Before a small robot is fixed to a plastic knee model, someone drills two anchor holes in the condyle with a hand drill. This tool shows where, and how deep.

Datum: the condyle's crest, seen along the holes. On the stand, this way up leans 33° from plumb toward the shin, and ahead is toward the shin.
- Bone surface: an ellipsoid, 24 mm in radius along the bone and up and down, 17 mm in half width.
- Holes: 3.5 mm diameter, parallel and square to the bone at the crest, 6 mm each side of the crest line and 3 mm ahead of the crest.
- Full diameter must end 12.65 mm below the datum. The drill's collar stands 21.45 mm above that end.
- Resin fills the holes later, so 0.5 mm sideways and 1 mm in depth can be forgiven.
- Held by hand, used once for each exhibit and then kept with it.
- 5 a year.

The underside is the condyle's own shape, which powder printing in PA12 gives directly. It sets the guide across the bone; along it, where the bone is round, the hand does. Nylon also stands a few turns of a hand drill without bushes, since each guide drills only two holes.

The collar fixes the top: 21.45 − 12.65 = 8.8 mm above the crest. Drilling stops when the collar meets it. The bone lies 1.7 mm below the crest at the holes, so the bit is guided over 10.5 mm, three times its diameter. The bores are 3.7 mm, which lets the bit turn freely. Leaning in that play, it can end 0.1 + 0.2 × 10.9 / 10.5 = 0.3 mm aside at the hole's bottom, 10.9 mm under the bone's surface. That leaves 0.2 mm of the 0.5 mm allowed.

The block is 12 mm along the bone and 19 mm across, which leaves 1.65 mm outside each bore. It is 16 mm high before the condyle is cut out of it, so that even its lowest corner reaches the falling surface and the whole rim seats; the finished guide is 14.3 mm high. Its upright edges are rounded to 2 mm for the hand.

The model, in build123d:

```python
"""Drill guide, as it sits on the condyle. Drawn in the frame of the robot's tip: x ahead, y across, z up along the bores. The crest lies at (-3, 0, -5.8)."""

import functools
from build123d import *

BELOW = (Align.CENTER, Align.CENTER, Align.MAX)
SIDES = (1, -1)
TIP = Location((-181, -34, 288)) * Rot(0, 0, 170) * Rot(0, 33, 0)
LEG_SPAN = 12
PRINT_GAP = 0.2
LEAD_IN = 0.8
DEBURR = 0.3  # lead-in of the bores
CONDYLE_AT, CONDYLE_R, CONDYLE_HALF = (-3, 0, -29.8), 24, 17  # in the tip's frame
FAR_CONDYLE = (-163, 4, 267)
ANCHOR_D = 3.5
DRILL_GUIDE, DRILL_GUIDE_R, DRILL_GUIDE_TOP = (12, 19, 16), 2, 3  # it fits the condyle, and its top stops the drill's collar


def bore(d, depth, lead=LEAD_IN):
    """Down from z = 0, with its lead-in."""
    with BuildPart(mode=Mode.PRIVATE) as tool:
        Cylinder(d / 2, depth, align=BELOW)
        Cone(d / 2, d / 2 + lead, lead, align=BELOW)
    return tool.part


@functools.cache
def condyles(grow=0.0):
    with BuildPart(mode=Mode.PRIVATE) as condyle:
        with BuildSketch():
            Ellipse(CONDYLE_R + grow, CONDYLE_HALF + grow)
            split(bisect_by=Plane.YZ)
        revolve(axis=Axis.Y)
    return [place * condyle.part for place in (TIP * Pos(CONDYLE_AT) * Rot(0, 90, 0), Pos(FAR_CONDYLE))]


with BuildPart() as guide:
    with BuildSketch(Plane.XY.offset(DRILL_GUIDE_TOP)):
        RectangleRounded(*DRILL_GUIDE[:2], DRILL_GUIDE_R)
    extrude(amount=-DRILL_GUIDE[2])
    add(TIP.inverse() * condyles()[0], mode=Mode.SUBTRACT)
    with Locations(*[(0, side * LEG_SPAN / 2, DRILL_GUIDE_TOP) for side in SIDES]):
        add(bore(ANCHOR_D + PRINT_GAP, DRILL_GUIDE[2], DEBURR), mode=Mode.SUBTRACT)

result = guide.part
```
